Behind the rear bearing of an air-cooled spindle, a fixed cover must keep the passing air and its dust out of the bearing and back up the spring that preloads it. It goes onto a boss with an M15x0.5 outside thread that stands 4.5 mm out of a flange, the datum; the 12.6 mm spring starts at the datum and must be held to 6.0 mm, where it pushes with 24 N and changes by 12 N per millimetre. The shaft's end turns 4.7 mm from the datum. Air ports of 3 mm lie on a 10 mm radius in the flange and must stay open, electrical contacts begin at 14.6 mm, and the only access is from behind.

The inside depth sets the bearing's preload, so the cap screws down until its rim meets the flange and its floor stands exactly 6 mm away. An error of 0.1 mm then changes the preload by only 1.2 N. The floor also clears the turning shaft by 1.3 mm.

With 24 N to carry, aluminium 6061-T6 is ample, and it turns quickly from bar.

The thread runs 4.7 mm deep, just past the boss, and the bore behind it is 14.5 mm, which clears the spring. Outside, 17 mm leaves 1 mm of wall over the thread and reaches just to the edge of the air ports.

Since a driver can come only from behind, a 1.5 mm slot crosses the back. It is 0.8 mm deep in a 1.8 mm floor, so 1 mm remains and the cap stays closed. The whole cap is 7.8 mm long, well short of the contacts.

CAD program (CadQuery, mm):

```python
"""Dust cap."""

import cadquery as cq

BODY_D = 30
FINE_PITCH = 0.5
BOSS_D = 15
BOSS_CORE = BOSS_D - FINE_PITCH
DUST_D, DUST_L, DUST_DEPTH, DUST_THREAD_END = 17, 7.8, 6, 4.7
SLOT_W, SLOT_DEPTH = 1.5, 0.8  # for a screwdriver

cap = (
    cq.Workplane("XY")
    .circle(DUST_D / 2)
    .extrude(DUST_L)
    .faces(">Z").edges().chamfer(0.6)
    .faces("<Z").workplane()
    .cboreHole(BOSS_CORE, BOSS_D, DUST_THREAD_END, DUST_DEPTH)
    .faces("<Z").edges().chamfer(0.1)
    .faces(">Z").workplane()
    .rect(BODY_D, SLOT_W)
    .cutBlind(-SLOT_DEPTH)
)

result = cap
```
